In a scissor lift, a ball screw draws the sliding feet of two arms toward the fixed pivots. The part wanted joins the ball nut to those feet. Datum: where the screw's axis (x) crosses the axis of the feet (y), in mm.

- Ball nut: body 50 in diameter and 40 long, with a 12 thick flange on the +x side. Six M8 screws enter 13 deep on a 65 circle, two of them on the y axis. The 32 mm screw runs right through.
- Feet: each arm turns on a 25 mm stub pin. The pin's pressed end is 25.05 in diameter and 32 long, with a 6 wide groove, 21 in diameter, at its middle for a keeper.
- The arm bushes' flanges face each other at y ±60.25.
- A base plate lies 40 below the screw's axis.
- Pull: 15 kN, shared by both pins, over 54 mm of travel.
- 300 a year, indoors.

Nut and pins cross at one point, so the pull passes straight from the screw to both feet. A solid block, milled from C45 bright bar, holds all three bores true to each other.

It is 120 wide, which leaves 0.25 mm to each bush flange, and 70 high, which clears the base plate by 5. The 50 mm nut bore goes right through for the screw and leaves 10 mm of steel above and below.

Each pin is pressed 32 deep into a 25 mm seat, which ends 3 mm short of the nut bore. A 10 mm hole in the seat's floor lets the air out during pressing. An M8 thread from the back face meets the middle of each seat, where a dog-point screw enters the pin's groove and keeps it in.

The block reaches 35 mm toward the nut's flange but only 25 behind. Two flange screws point straight at the pins, and their core holes stop about 3 mm short of the pin seats.

The model, in FreeCAD:

```python
"""Carriage."""

import math
import FreeCAD as App
import Part
from FreeCAD import Vector

X = Vector(1, 0, 0)
Y = Vector(0, 1, 0)
BOTH = (-1, 1)
lead_in = 0.5
PITCH = {3: 0.5, 4: 0.7, 5: 0.8, 6: 1, 8: 1.25, 10: 1.5, 12: 1.75, 16: 2, 20: 2.5}  # ISO 261


def ring_of(d, count, start, x):
    """Places on a bolt circle."""
    angles = [math.radians(start + 360 * k / count) for k in range(count)]
    return [(Vector(x, d / 2 * math.cos(a), d / 2 * math.sin(a)), X) for a in angles]


pin_d = 25
block_y = 60
pin_seat = 32
nut_d = 50
nut_pcd = 65
carriage_back = 25
carriage_front = 35
nut_screws = ring_of(nut_pcd, 2, 0, carriage_front) + ring_of(nut_pcd, 4, 45, carriage_front)


def block(x0, x1, y0, y1, z0, z1):
    return Part.makeBox(x1 - x0, y1 - y0, z1 - z0, Vector(x0, y0, z0))


def drill(part, places, d, depth):
    for point, way in places:
        part = part.cut(Part.makeCylinder(d / 2, depth, point, way * -1))
    return part


def seat(part, places, d, depth):
    """A bore with a lead-in."""
    part = drill(part, places, d, depth)
    for point, way in places:
        part = part.cut(Part.makeCone(d / 2 + lead_in, d / 2, lead_in, point, way * -1))
    return part


def tap(part, places, d, depth):
    """A blind thread, with its core hole drilled on."""
    part = drill(part, places, d, depth)
    return drill(part, places, round(d - PITCH[d], 1), depth + 2.5 * PITCH[d])


pin_vent = 10


def keepers(half, depth, face):
    """Over the middle of both pins' seats, on the block's face at this x."""
    return [(Vector(face, s * (half - depth / 2), 0), X * math.copysign(1, face)) for s in BOTH]


carriage_keepers = keepers(block_y, pin_seat, -carriage_back)


def pin_seats(part, half, depth, set_screws):
    """Both sides take a pressed stub pin in a 25 H7 seat, and a set screw whose dog stands in the pin's groove."""
    ends = [(Vector(0, s * half, 0), Y * s) for s in BOTH]
    part = seat(part, ends, pin_d, depth)
    part = drill(part, ends, pin_vent, half)
    return drill(part, set_screws, 8, abs(set_screws[0][0].x))


carriage = block(-carriage_back, carriage_front, -block_y, block_y, -35, 35)
carriage = seat(carriage, [(Vector(carriage_front, 0, 0), X)], nut_d, carriage_back + carriage_front)
carriage = pin_seats(carriage, block_y, pin_seat, carriage_keepers)
carriage = tap(carriage, nut_screws, 8, 16)

result = carriage.removeSplitter()
Part.show(result)
```
